Our 1 t narrow-aisle truck needs weight low in its two rear corners, at least 120 kg in each. The same piece must fill the height between the deck and a swivel castor.

Measure x forward from the truck's origin, y out from its middle, z from the floor. The deck's underside is at z 360, and the castor's top plate at z 260. That plate is 160 square, centred at x 200, y 352. Its four M12 screws, on a 130 square, reach up into threads in the deck. The deck also has M16 threads at (440, 480) and (90, 560).

Room: x 50 to 490, y 230 to 715. The body's rounded corner takes everything outside a line from (50, 600) to (75, 715). The castor pushes up with as much as 9 kN. Indoor use; 240 a year, left and right.

The gap between deck and castor is 360 - 260 = 100 mm, so a slab of 100 mm plate is ballast and spacer in one. Mild steel S235 is enough, since the castor's 9 kN only presses on it. At this thickness the outline is flame cut, then the holes are drilled and the slab is painted.

The outline fills the corner from x 60 to 475 and y 270 to 695, with one corner cut back for the rounded body. That gives 0.175 m² x 0.1 m x 7,850 = 137 kg, or 136 after drilling.

Four 13.5 mm holes let the castor's screws through to the deck. Two of 17.5 mm take M16 screws, which hold the slab up while the castor is off. All holes are plain and go right through, so the slab turned over serves the other side.

CAD program (FreeCAD, mm):

```python
"""Corner slab. Ballast and spacer between a castor and the deck. x and y are the truck's; z = 0 is the slab's mid-height, 310 above the floor."""

import FreeCAD as App
import Part
from FreeCAD import Vector

SIDES = (-1, 1)
FREE = {3: 3.4, 4: 4.5, 5: 5.5, 6: 6.6, 8: 9, 10: 11, 12: 13.5, 16: 17.5, 20: 22}
HALF, WALL = 725, 10
INSIDE = HALF - WALL
BULKHEAD_X = 490
SLAB_T = 100
CASTOR_AT = (200, 352)
CASTOR_SCREWS = 130
CORNER_SCREWS, CORNER_Y = ((440, 480), (90, 560)), 270


def outline(*corners):
    """A face through corners (x, y), at the slab's underside."""
    points = [Vector(x, y, -SLAB_T / 2) for x, y in corners]
    return Part.Face(Part.makePolygon(points + points[:1]))


def grid(pitch_x, pitch_y, x=0, y=0):
    """Four points about (x, y)."""
    return [(x + i * pitch_x / 2, y + j * pitch_y / 2) for i in SIDES for j in SIDES]


def holes(d, points):
    """Round holes through the slab, as cylinders to cut."""
    return [Part.makeCylinder(d / 2, SLAB_T + 2, Vector(x, y, -SLAB_T / 2 - 1)) for x, y in points]


part = outline((60, CORNER_Y), (BULKHEAD_X - 15, CORNER_Y), (BULKHEAD_X - 15, INSIDE - 20), (90, INSIDE - 20), (60, INSIDE - 130)).extrude(Vector(0, 0, SLAB_T))
part = part.cut(holes(FREE[12], grid(CASTOR_SCREWS, CASTOR_SCREWS, *CASTOR_AT)))
part = part.cut(holes(FREE[16], CORNER_SCREWS))

result = part
Part.show(result)
```
